Design the outer cover of a walking exoskeleton's knee joint. It protects an angle sensor and a loop of wires from knocks, and hands from both.

Datum: the knee axis on the shank's outer face, outward positive. The joint's outer cheek is a disc of 54 mm radius, 9 mm thick, fixed to the shank. It carries the sensor, 4.4 mm high. A wire bundle 4 mm thick crosses the axis 20.5 mm out. It comes from the thigh, enters from above when the leg is straight, and sweeps rearward through 120° as the knee bends. It leaves downward, to a clip on the shank. The cheek has two M3 threads at 48 mm radius, 45° above and 45° below straight ahead.

The shank's own cover ends on a circle of 61.5 mm radius. The thigh's cover ends at 66.5 mm and turns with the thigh, 15° each way about the leg's length. The cap will hit rocks and door frames. We build 40 a year.

The cap is fixed to the shank while the wires come from the thigh, so its side wall cannot be closed all round. I keep the skirt only over the front 120°, where knocks come from, and leave the rest open for the wires to sweep. A 5 mm deep rim stays all round the top. In nylon it would not make the open part stiff enough, so the cap is of aluminium.

The radius is 61 mm: 0.5 inside the shank's cover, and 5.5 from the thigh's, which needs that room to turn. The height is 27 mm. With a 3 mm wall the roof lies 24 mm out, just over the wire bundle. Most covers could be thinner, but this one meets rocks.

The outer face is dished by 1 mm inside its edge, which leaves 2 mm there. Two M3 screws sit in bosses that stand on the cheek. The cap is milled from aluminium 7075-T6 and painted. The bosses stand 5 mm inside the skirt, so a long 4 mm cutter passes between them. All edges are broken, because the wires sweep close under the rim.

Knocks from behind the axis decide the material. From the skirt's ends the roof reaches 91 mm back with nothing under it; with I = 150 mm⁴ and nylon's E = 1700 MPa, its rear edge would give way at 3EI/L³ = 1 N/mm. A push of 10 N there would bend it 10 mm, and the wires lie only 1.5 mm under the roof. The same shape in aluminium 7075-T6 gives 43 N/mm. A knock of 100 N at the rear edge then moves it 2.3 mm, and the wires have 5 mm free beneath them. The stress is highest at the rim's lower edge, 3 mm from the neutral axis: 100 × 91 × 3 / 150 = 180 MPa, under half the yield strength. In 6061-T6 it would be three quarters, too near for a cap that meets rocks. The price is weight: 102 g a cap, 65 g more than in nylon.

The model, in build123d:

```python
"""Knee cap, milled from aluminium 7075-T6. Its skirt is open behind, where the wires from the thigh swing."""

import math
from build123d import *

CLEAR = {3: 3.4, 4: 4.5, 5: 5.5, 6: 6.6}
WALL = 1.5


def polar(r, angle, about=(0, 0)):
    return about[0] + r * math.cos(math.radians(angle)), about[1] + r * math.sin(math.radians(angle))


CHEEK_T = 9
KNEE_CAP_R, KNEE_CAP_H, KNEE_CAP_SCREWS = 61, 18, [polar(48, a) for a in (135, 225)]


def facing(origin, normal):
    return Plane(origin, z_dir=normal)


def below(points, z=0):
    return [facing((x, y, z), (0, 0, -1)) for x, y in points]


DOWN = (Align.CENTER, Align.CENTER, Align.MAX)


def drill(mouths, d, depth):
    with Locations(*mouths):
        Cylinder(d / 2, depth, align=DOWN, mode=Mode.SUBTRACT)


def polygon(points, mode=Mode.ADD):
    turn = sum(a[0] * b[1] - a[1] * b[0] for a, b in zip(points, [*points[1:], points[0]]))
    Polygon(*(points if turn > 0 else points[::-1]), align=None, mode=mode)


def spin(profile, mode=Mode.ADD):
    """Revolves (radius, z) points about z."""
    with BuildSketch(Plane.XZ) as half:
        polygon(profile)
    revolve(half.sketch, Axis.Z, mode=mode)


def screw_wells(skin, points, floor, m=3):
    """Bosses from a cover's skin down to the face it is screwed to, each with a well for the head over a 3 thick foot."""
    for x, y in points:
        add(skin & Solid.make_cylinder(m + 2, 150, Plane((x, y, floor))))
    drill(below(points, floor), CLEAR[m], 3)
    drill(below(points, floor + 3), 2 * m + 0.6, 150)


def dome(r, high, edge, inset=0):
    """A round cap's body with a rounded shoulder."""
    solid = Solid.make_cylinder(r - inset, high - inset)
    return solid.fillet(edge - inset, [solid.edges().sort_by(Axis.Z)[-1]])


size = (KNEE_CAP_R, KNEE_CAP_H + CHEEK_T, 4.5)
with BuildPart() as cap:
    add(dome(*size))
    add(dome(*size, 2 * WALL), mode=Mode.SUBTRACT)
    with BuildSketch():
        polygon([(0, 0), polar(100, -120), (100, -100), (100, 100), polar(100, 120)])
    extrude(amount=size[1] - 5, mode=Mode.SUBTRACT)
    screw_wells(dome(*size, WALL), KNEE_CAP_SCREWS, CHEEK_T)
    spin([(0, size[1] - 1), (KNEE_CAP_R - 8, size[1] - 1), (KNEE_CAP_R - 6, size[1]), (0, size[1])], Mode.SUBTRACT)  # dished face

result = cap.part
```
